- One bar for two places in the outer frame of a folding luggage rack: low between the legs as a stretcher, and high between the uprights as the stop behind the suitcase.
- In both places it is welded between parallel stainless faces 560 mm apart. Each face is 40 mm wide with 36 mm flat. The low faces lean 39° from plumb; the high ones are plumb.
- High position: 200 N pushed backwards at mid-length.
- Low position: the folding inner legs come to rest against its rear edge.
- Guests and cases touch it; it is cleaned daily.
- The rack has a tight mass limit.
- 10,000 a year.

Since the faces are equally far apart in both places, one piece can do both jobs. I use 304 stainless flat-oval tube, 30 × 15 mm, lying level. It has no sharp edge towards hands or cases, and its end fits on the 36 mm flat even where the leg leans.

The push bends it across its 30 mm width. With the ends taken as free to turn, 200 N × 560 / 4 is 28 N m, and over 471 mm³ that is 59 MPa against a yield of 205. A 1 mm wall is therefore enough, and saves about 0.15 kg a bar over 1.5 mm.

The ends are sawn square in bundles. Welding closes both ends, so one 3 mm vent, 30 mm from an end in the lower wall, lets the hot air out where it isn't seen.

CAD program (FreeCAD, mm):

```python
"""Outer crossbar."""

import FreeCAD as App
import Part
from FreeCAD import Vector

LEG_T = 20
BAR_W, BAR_H = 30, 15  # flat oval, lying level
CROSSBAR_WALL = 1
VENT_D, VENT_FROM_END = 3, 30  # lets the air out in welding
WIDTH = 600
OUTER_X = (WIDTH - LEG_T) / 2
OUTER_BAR_L = 2 * OUTER_X - LEG_T
length = OUTER_BAR_L
wall = CROSSBAR_WALL
hole_d = VENT_D
hole_xs = [length / 2 - VENT_FROM_END]


def flat_oval(w, h):
    x = -length / 2
    r = h / 2
    y = w / 2 - r
    edges = [
        Part.LineSegment(Vector(x, -y, -r), Vector(x, y, -r)).toShape(),
        Part.Arc(Vector(x, y, -r), Vector(x, y + r, 0), Vector(x, y, r)).toShape(),
        Part.LineSegment(Vector(x, y, r), Vector(x, -y, r)).toShape(),
        Part.Arc(Vector(x, -y, r), Vector(x, -y - r, 0), Vector(x, -y, -r)).toShape(),
    ]
    return Part.Face(Part.Wire(edges)).extrude(Vector(length, 0, 0))


bar = flat_oval(BAR_W, BAR_H).cut(flat_oval(BAR_W - 2 * wall, BAR_H - 2 * wall))
vents = [Part.makeCylinder(hole_d / 2, BAR_H, Vector(x, 0, -BAR_H)) for x in hole_xs]

result = bar.cut(vents)
Part.show(result)
```
